Design the fixed outer gear of a 4:1 planetary stage, which is also the gearbox's housing and joins a front flange to a rear adapter whose faces stand 38.5 mm apart. Three planets of module 0.6, 20° and 24 teeth circle 14.4 mm off the axis, their 10 mm faces lying 13 to 23 mm behind the front face, on a carrier 41 mm across; each pushes on a tooth with up to 312 N. Spigots of 44.97 mm enter 8 mm at the front and 5 mm at the rear, each end is held by four M4 screws on a 52 mm circle, and the outside must stay below 61 mm to clear neighbouring screw heads; we build 3,000 a year.

The planets' outer pitch radius is 14.4 + 7.2 = 21.6 mm, which at module 0.6 means 72 teeth. I cut them straight into the housing, so no joint between gear and housing has to carry the torque. The material is heat-treated 42CrMo4 tube, turned and then broached.

A broach has to pass right through. The tooth roots reach 44.7 mm, so they stay inside the 45 mm spigot bores. The teeth are full height only from 12 to 24 mm, 1 mm beyond the planets at each end, which spares the broach most of the length. Their 42.12 mm tip circle clears the carrier by 0.56 mm all round.

With 58.5 mm outside, each M4 thread has 1.5 mm of steel towards the bore and 1.25 mm towards the outside. The threads are 9 mm deep and their drillings end at 12 mm, so they don't run behind the full teeth.

The part in CadQuery (millimetres):

```python
"""Ring gear."""

from math import acos, cos, degrees, pi, radians, sin, tan
import cadquery as cq

BARREL_D, BARREL_L = 58.5, 38.5
LEAD_IN = 0.4
PITCH = {2.5: 0.45, 3: 0.5, 4: 0.7, 5: 0.8}
CASE_CIRCLE = 52
CARRIER_ANGLE = -10
SPIGOT_D = 45
MODULE, PRESSURE_ANGLE, BACKLASH = 0.6, 20, 0.03
SUN_TEETH = 24
PLANET_TEETH = 24
RING_TEETH = SUN_TEETH + 2 * PLANET_TEETH
RING_TIP_D = MODULE * (RING_TEETH - 1.8)
RING_FROM, RING_TO = 12, 25
CASE_THREAD_L, CASE_DRILL_L = 9, 12


def polar(radius, angle):
    return radius * cos(radians(angle)), radius * sin(radians(angle))


def on_circle(d, count=4, start=45):
    return [polar(d / 2, start + 360 * k / count) for k in range(count)]


CASE_HOLES = on_circle(CASE_CIRCLE)


def involute_outline(teeth, tip, root, thickness):
    """Spur teeth between two radii, one centred on x, with that thickness on the pitch circle."""
    pitch, pressure = MODULE * teeth / 2, radians(PRESSURE_ANGLE)

    def half_angle(radius):
        roll = acos(pitch * cos(pressure) / radius)
        return degrees(thickness / 2 / pitch + tan(pressure) - pressure - tan(roll) + roll)

    gear = cq.Workplane("XY").moveTo(*polar(root, -half_angle(root)))
    for k in range(teeth):
        centre = 360 * k / teeth
        rising, falling = ([polar(r, centre + side * half_angle(r)) for r in (root, pitch, tip)] for side in (-1, 1))
        if k > 0:
            gear = gear.lineTo(*rising[0])
        gear = (
            gear.threePointArc(rising[1], rising[2])
            .lineTo(*falling[2])
            .threePointArc(falling[1], falling[0])
        )
    return gear.close()


def ring_broach():
    """The broach, turned to mesh with the planets where they stand."""
    gaps = involute_outline(RING_TEETH, MODULE * (RING_TEETH / 2 + 1.25), RING_TIP_D / 2 - 0.02, pi * MODULE / 2 + BACKLASH)
    angle = 180 / RING_TEETH + CARRIER_ANGLE * (1 + SUN_TEETH / RING_TEETH)
    return gaps.extrude(BARREL_L).rotate((0, 0, 0), (0, 0, 1), angle)


barrel = (
    cq.Workplane("XZ")
    .polyline([
        (BARREL_D / 2, 0),
        (BARREL_D / 2, BARREL_L),
        (SPIGOT_D / 2, BARREL_L),
        (SPIGOT_D / 2, RING_TO),
        (RING_TIP_D / 2, RING_TO - 1),
        (RING_TIP_D / 2, RING_FROM),
        (SPIGOT_D / 2, RING_FROM - 1),
        (SPIGOT_D / 2, 0),
    ])
    .close()
    .revolve(360, (0, 0), (0, 1))
)
barrel = barrel.faces("<Z or >Z").edges(cq.selectors.RadiusNthSelector(-1)).chamfer(0.3)
barrel = barrel.faces("<Z or >Z").edges(cq.selectors.RadiusNthSelector(0)).chamfer(LEAD_IN)
barrel = barrel.cut(ring_broach())

threads = cq.Workplane("XY").pushPoints(CASE_HOLES).circle(4 / 2).extrude(CASE_THREAD_L)
drills = cq.Workplane("XY").pushPoints(CASE_HOLES).circle((4 - PITCH[4]) / 2).extrude(CASE_DRILL_L)
for holes in (threads, drills):
    barrel = barrel.cut(holes).cut(holes.mirror("XY").translate((0, 0, BARREL_L)))

result = barrel
```
